We need the moving scroll of a dry vacuum pump, 3,000 a year, one in each. It orbits on a 4 mm radius at 1,725 rpm without turning, in air and water vapour. Heights run from its plate face toward the drive.

- Fixed scroll: half circles about two centres 8 mm apart, middle radii 19 to 99 in steps of 8. Seen from the drive, it winds outward anticlockwise from 90°. Its floor lies 35.3 in front. Keep a mean flank gap of 0.15 as cut, before anodising.
- Tip seals: two end to end, 830 and 1,190 long, 1.85 wide, 2.5 high, on 2 mm sponge. Each has a round 2.38 mm lug that is pressed into its groove, 4.2 and 8.95 half turns from the wrap's inner end.
- Crank: two 20×52×15 bearings at 13.9 to 43.9; their end screw reaches down to 4.4. A retaining ring behind them has four M4 on radius 31 at 45°.
- Bellows flange at 14.9: O-ring radius 76.5, cord 3; on radius 88, six M4 from 0° and 4 mm pins at 30° and 150°.

The frame leaves 112 mm of radius. Air pushes the scroll forward with 1.7 kN. I expect 90 °C at its centre, warmer than the fixed scroll.

A pore in this plate would leak air into the vacuum, so I forge it in 6061, treat it to T6, mill it and hard anodise it. The bearing seat, pin holes and threads are masked: a 0.05 mm coat would narrow the seat and the pin holes by 0.05 mm.

The wrap follows the fixed spiral, turned by 180°. At 16 mm pitch, orbit and gap leave 16/2 − 4 − 0.15 = 3.85 mm of thickness. A 2 mm seal groove then has walls of 0.9 mm. The wrap is 35 mm high, which leaves 0.3 mm at the tips. I cut it to 0.9996 of its size, 0.04 mm less at the outer turn, because it runs warmer.

The plate is 10 mm thick but rises to 14.9 under the bellows flange. The M4 holes there are 12.5 mm deep and would break through 10 mm into the gas.

The bearing seat is bored 0.07 mm under 52. At 90 °C it outgrows the steel by 52 × 11e-6 × 70 = 0.04 mm, so it still grips. A 45 mm pocket beyond it clears the crank's end screw.

The model, in build123d:

```python
"""Orbiting scroll."""

import math
from build123d import *

PITCH, THROW, FIRST_R, WRAP_START, HALF_TURNS, WRAP_H, TIP_GAP = 16, 4, 11, 1, 12, 35, 0.3
FLANK_GAP = 0.15  # as cut: room for the anodising, the tolerances, and the drive, which springs outward at speed
ORBIT_SCALE = 0.9996  # the orbiting wrap is cut small, as it runs warmer than the fixed one; the seal grooves are alike in both
WRAP_T = PITCH / 2 - THROW - FLANK_GAP
GROOVE_W, GROOVE_H, KEYHOLE_D, GROOVES = 2, 3.6, 2.3, ((1.03, 5.2, 7.485), (7.5, 9.95, 11.99))  # start, keyhole and end, in half turns
PLATE_R, PLATE_T, PAD_R, PAD_H, BOSS_R, POCKET_Z = 109, 10, 93, 14.9, 37, 13.9
GLAND_W = 4
GLAND_H = 2.3
M4_HOLE = (4, 9.5, 3.3, 11.5)
FRONT_RING_R = 76.5
CRANK_BEARING = (20, 52, 15, 10, 9)
SHOULDER_S = TIP_GAP + POCKET_Z + 2 * CRANK_BEARING[2]
CRANK_SEAT = (CRANK_BEARING[1] - 0.07) / 2
RETAINER_BOLTS = 31
CLAMP_GAP = 0.6
DRIVE_R = 23
DRIVE_ANGLES = (90, 215, 325)
FRONT_BOLTS = 88
REAR_BOLTS = 52
TIMING_ANGLES = (30, 150)
TIMING_FREE = 4.06
CUT = Mode.SUBTRACT


def polar(r, angle):
    return r * math.cos(math.radians(angle)), r * math.sin(math.radians(angle))


def circle_of(r, count, start=0):
    return [polar(r, start + 360 * k / count) for k in range(count)]


def spiral(t, aside=0):
    """The point t half turns along the fixed wrap, aside outward of its middle."""
    x, y = polar(FIRST_R + int(t) * PITCH / 2 + aside, 180 * t - 90)
    return x, y + (-1) ** int(t) * PITCH / 4


FRONT_SCREWS = circle_of(FRONT_BOLTS, 6)
RETAINER_SCREWS = circle_of(RETAINER_BOLTS, 4, 45)
FRONT_PINS, REAR_PINS, DRIVE_PINS = ([polar(r, a) for a in angles] for r, angles in ((FRONT_BOLTS, TIMING_ANGLES), (REAR_BOLTS, TIMING_ANGLES), (DRIVE_R, DRIVE_ANGLES)))


def outline(*points, mirrored=False):
    """A face through points; a pair of points is an arc through the first to the second. mirrored adds the half beyond x = 0."""
    with BuildSketch() as sketch:
        with BuildLine():
            here = points[0]
            for step in points[1:] if mirrored or points[-1][-1] == here else (*points[1:], here):
                here = (ThreePointArc(here, *step) if isinstance(step[0], tuple) else Line(here, step)) @ 1
            if mirrored:
                mirror(about=Plane.YZ)
        make_face()
    return sketch.face()


def turned(*points):
    """An outline of (radius, z), revolved."""
    with BuildPart() as body:
        with BuildSketch(Plane.XZ):
            add(outline(*points))
        revolve(axis=Axis.Z)
    return body.part


def raised(face, z0, z1, draft=0):
    """A face extruded from z0 to z1, narrowing by draft on the way."""
    with BuildPart() as body:
        extrude(face, abs(z1 - z0), taper=draft)
    return (body.part if body.part.center().Z * (z1 - z0) > 0 else body.part.mirror(Plane.XY)).translate((0, 0, z0))


def pegs(d, z0, z1, places=((0, 0),), draft=0):
    """Round bosses or holes, d across at z0, narrowing by draft toward z1."""
    peg = turned((0, z0), (d / 2, z0), (d / 2 - abs(z1 - z0) * math.tan(math.radians(draft)), z1), (0, z1))
    return [Pos(*place) * peg for place in places]


def ring(r0, r1, z0, z1):
    return turned((r0, z0), (r1, z0), (r1, z1), (r0, z1))


def tapped(d, deep, core, drilled):
    """A blind tapped hole, down from z = 0."""
    return turned((0, 0), (d / 2, 0), (d / 2, -deep), (core / 2, -deep), (core / 2, -drilled), (0, -drilled - 0.3 * core))


def gland(r, z0, way):
    return ring(r - GLAND_W / 2, r + GLAND_W / 2, z0, z0 + way * GLAND_H)


def band(start, end, width):
    """A strip with round ends along the spiral."""
    knots = [start, *range(int(start) + 1, math.ceil(end)), end]
    with BuildSketch() as strip:
        with BuildLine():
            for side, run in ((width / 2, knots), (-width / 2, knots[::-1])):
                for a, b in zip(run, run[1:]):
                    flank = ThreePointArc(spiral(a, side), spiral((a + b) / 2, side), spiral(b, side))
                TangentArc(flank @ 1, spiral(b, -side), tangent=flank % 1)
        make_face()
    return strip.face()


def keyed_band(start, key, end, width, head):
    """A band with a round lug at key."""
    with BuildSketch() as strip:
        add(band(start, end, width))
        with Locations(spiral(key)):
            Circle(head / 2)
    return strip.face()


ORBIT_BACK = [(PLATE_R, PLATE_T), (PAD_R, PLATE_T), (PAD_R, PAD_H), (BOSS_R + 2, PAD_H), (BOSS_R, PAD_H + 2), (BOSS_R, SHOULDER_S - TIP_GAP - CLAMP_GAP)]
ORBIT_BORE = [(CRANK_SEAT + 0.5, ORBIT_BACK[-1][1]), (CRANK_SEAT, ORBIT_BACK[-1][1] - 1), (CRANK_SEAT, POCKET_Z), (22.5, POCKET_Z), (22.5, 3.5)]

with BuildPart() as scroll:
    add(turned((0, 0), (PLATE_R, 0), *ORBIT_BACK, *ORBIT_BORE, (0, ORBIT_BORE[-1][1])))
    with Locations(Rot(0, 0, 180)):
        add(raised(band(WRAP_START, HALF_TURNS, WRAP_T).scale(ORBIT_SCALE), -WRAP_H, 0))
        add([raised(keyed_band(*run, GROOVE_W, KEYHOLE_D), -WRAP_H, GROOVE_H - WRAP_H) for run in GROOVES], mode=CUT)
    add([gland(FRONT_RING_R, PAD_H, -1), *pegs(TIMING_FREE, PAD_H, PAD_H - 8, FRONT_PINS)], mode=CUT)
    with Locations([(*p, PAD_H) for p in FRONT_SCREWS]):
        add(tapped(*M4_HOLE), mode=CUT)
    with Locations([(*p, ORBIT_BACK[-1][1]) for p in RETAINER_SCREWS]):
        add(tapped(*M4_HOLE), mode=CUT)

result = scroll.part
```
